Two opposed fingers hold a 200 x 0.725 mm wafer by its rim on a wet chuck at 3000 rpm, clear of a brush that reaches 97.5 mm radius; a 0.5 s stop takes 0.17 N m, or 2.8 N from each finger at a friction coefficient of 0.3. Each turns on a 2 mm axle, 103 mm from the spindle axis at mid-height of a 7 mm disc, in a 6.4 mm slot that runs outward from 93 mm radius; from the axle, the wafer's underside is 20.5 mm up, and a 5 mm compression spring 14 mm inboard reaches from 0.5 mm above to 9.5 mm below with the finger open, and pushes down with about 8.3 N when it is shut. A splash cup opens the finger as it sinks 50 mm: lowered, its inner cone widens from 228 mm across, 14.5 mm below the axle, to 244 mm, 36.5 mm below (240 fingers a year).

One lever does the work without an actuator: the spring shuts it and the sinking cup opens it. It is milled from PEEK, so no metal touches the wafer, and its whole outline is cut in a plate 6 mm thick, which leaves 0.2 mm each side in the slot. A 2.1 mm bore turns freely on the axle.

The spring presses on a pocket in the tail. At the rim this gives 8.3 N x 14 / 21 = 5.5 N, twice what the stop needs. The tail also outweighs the hook, so spinning tightens the grip. The hook's face bears on the rim, and a lip reaches 1 mm over the wafer to keep it down, ending at 99 mm radius, outside the brush.

A round toe, 6 mm across, runs on the cup's cone. With the cup down the finger has turned back 8°, and the lip stands about 2 mm outside the wafer. Two heels straddle the disc as stops; the closing one meets it 3° past the wafer, so the wafer takes the full force.

CAD program (CadQuery, mm):

```python
"""Grip finger, open. The origin is on its axle at mid-thickness; x runs outward from the spindle, y up, z along the axle."""

import math
import cadquery as cq


def swung(angle, *corners):
    """Corners (u, v) or (u, v, radius), turned about the origin."""
    c, s = math.cos(math.radians(angle)), math.sin(math.radians(angle))
    return [(u * c - v * s, u * s + v * c, *radius) for u, v, *radius in corners]


PASS_Z = 1060  # a wafer's underside where it is handed over
WAFER_D, WAFER_T = 200, 0.725  # SEMI M1
CHUCK_SEAT_Z = 1022
RIM_DISC = (214, 14, 21)
GRIP_R = 103
GRIP_Z = CHUCK_SEAT_Z + sum(RIM_DISC[1:]) / 2
GRIP_RANGE, GRIP_SHUT, GRIP_T = [-4, 11], 8, 6  # a finger's two stops, and where it meets the wafer; the lowered cup holds it at 0
GRIP_TOE_R, GRIP_TOE_Z = 3, -18
GRIP_SPRING_R = GRIP_R - 14
GRIP_SPRING_Z = (-9.5, 0.5)
CUP_D, CUP_MOUTH, CUP_Z = (244, 250), 228, (961, 1027)  # the splash cup, lowered: its skirt inside and outside, its mouth, its foot and top
CUP_CONE = (2, 24)  # from and to, under its top


def slab(corners, thickness):
    """An outline of corners (u, v) or (u, v, radius), extruded about the XY plane."""
    body = (
        cq.Workplane("XY", origin=(0, 0, -thickness / 2))
        .polyline([c[:2] for c in corners])
        .close()
        .extrude(thickness)
    )
    for u, v, radius in [c for c in corners if len(c) == 3]:
        body = body.edges(cq.selectors.NearestToPointSelector((u, v, 0))).fillet(radius)
    return body


rim, plate, spring, floor = PASS_Z - GRIP_Z + WAFER_T, (RIM_DISC[2] - RIM_DISC[1]) / 2, GRIP_SPRING_R - GRIP_R, GRIP_SPRING_Z[0]
slope = (CUP_D[0] - CUP_MOUTH) / 2 / (CUP_CONE[1] - CUP_CONE[0])
cone = CUP_MOUTH / 2 + slope * (CUP_Z[1] - CUP_CONE[0] - GRIP_Z - GRIP_TOE_Z)
toe, face = cone - GRIP_TOE_R * math.hypot(1, slope) - GRIP_R - 0.05, WAFER_D / 2 - GRIP_R
tail = [(-20, floor - 3, 2), (-2, floor - 3, 3), (toe - 1, GRIP_TOE_Z - 2), (toe + 1, GRIP_TOE_Z + 1), (3.5, -5, 3), (3.5, 4)]
hook = swung(-GRIP_SHUT, (0.5, rim + 2.5, 0.5), (face - 1, rim + 2.5, 0.5), (face - 1, rim + 1.2), (face, rim + 0.2), (face, 8, 2))
upper_heel = swung(-GRIP_RANGE[1], (-14, plate + 3, 1), (-14, plate), (-4, plate, 2))
lower_heel = swung(-GRIP_RANGE[0], (-4, -plate, 2), (spring + 4.3, -plate), (spring - 4.3, -plate), (-20.5, -plate))

finger = slab(
    tail + hook + upper_heel + lower_heel[:2] + [(spring + 4.3, floor, 1.6), (spring - 4.2, floor, 1.6)] + lower_heel[2:],
    GRIP_T,
)
finger = finger.union(
    cq.Workplane("XY", origin=(toe, GRIP_TOE_Z, -GRIP_T / 2)).circle(GRIP_TOE_R).extrude(GRIP_T)
)
result = finger.faces(">Z").workplane(origin=(0, 0, 0)).hole(2.1)
```
